- Job: lead the exhaust of a 100 kW turbine from its outlet through the side of an aircraft fuselage.
- Datum: the fuselage skin, measured along the pipe's axis.
- Turbine outlet: a flat oval stub, 97.8 x 55.8 mm outside, whose tip lies 82 mm inside the skin. It has an M5 thread in its upper side, 94 mm inside the skin.
- Exit: a round-ended hole of 110 x 68 mm in a heat shield on the skin. The end must stand just proud of it, under a hood.
- The turbine moves on soft mounts, so nothing may tie the pipe to the skin. Soft lagging fills the gap.
- Hot gas and salt air; little mechanical load.
- 48 a year.

The pipe has to hang on the turbine alone and survive heat. I saw it from flat oval 304 tube, 100 x 58 x 0.8 mm and 110 mm long. That needs no forming and no seam of our own.

Its bore of 98.4 x 56.4 mm slips over the stub with 0.3 mm all round. Because the pipe goes outside the stub, the gas meets no edge that faces it. It overlaps the stub by 22 mm and ends 6 mm beyond the skin.

One 5.5 mm hole in the upper wall, 10 mm from the inner end, takes the M5 screw. With a single fixing the pipe can grow outward: 110 mm of stainless steel lengthens about 0.8 mm over 400 K. The heat shield's hole leaves 5 mm all round for lagging and movement.

CAD program (FreeCAD, mm):

```python
"""Exhaust pipe."""

import FreeCAD as App
import Part
from FreeCAD import Vector

EXHAUST = (100, 58, 0.8, 28)
EXHAUST_PIPE = (-104, 6)
Z = Vector(0, 0, 1)


def make_exhaust_pipe():
    pipe = box_tube(*EXHAUST, *EXHAUST_PIPE)
    hole = Part.makeCylinder(5.5 / 2, EXHAUST[1], Vector(EXHAUST_PIPE[0] + 10, 0, 0), Z)
    return pipe.cut(hole)


def rounded_bar(width, height, radius, start, end):
    bar = Part.makeBox(end - start, width, height, Vector(start, -width / 2, -height / 2))
    long_edges = [e for e in bar.Edges if start + 1 < e.CenterOfMass.x < end - 1]
    return bar.makeFillet(radius, long_edges)


def box_tube(width, height, wall, radius, start, end):
    outer = rounded_bar(width, height, radius, start, end)
    inner = rounded_bar(width - 2 * wall, height - 2 * wall, radius - wall, start, end)
    return outer.cut(inner)


result = make_exhaust_pipe()
Part.show(result)
```
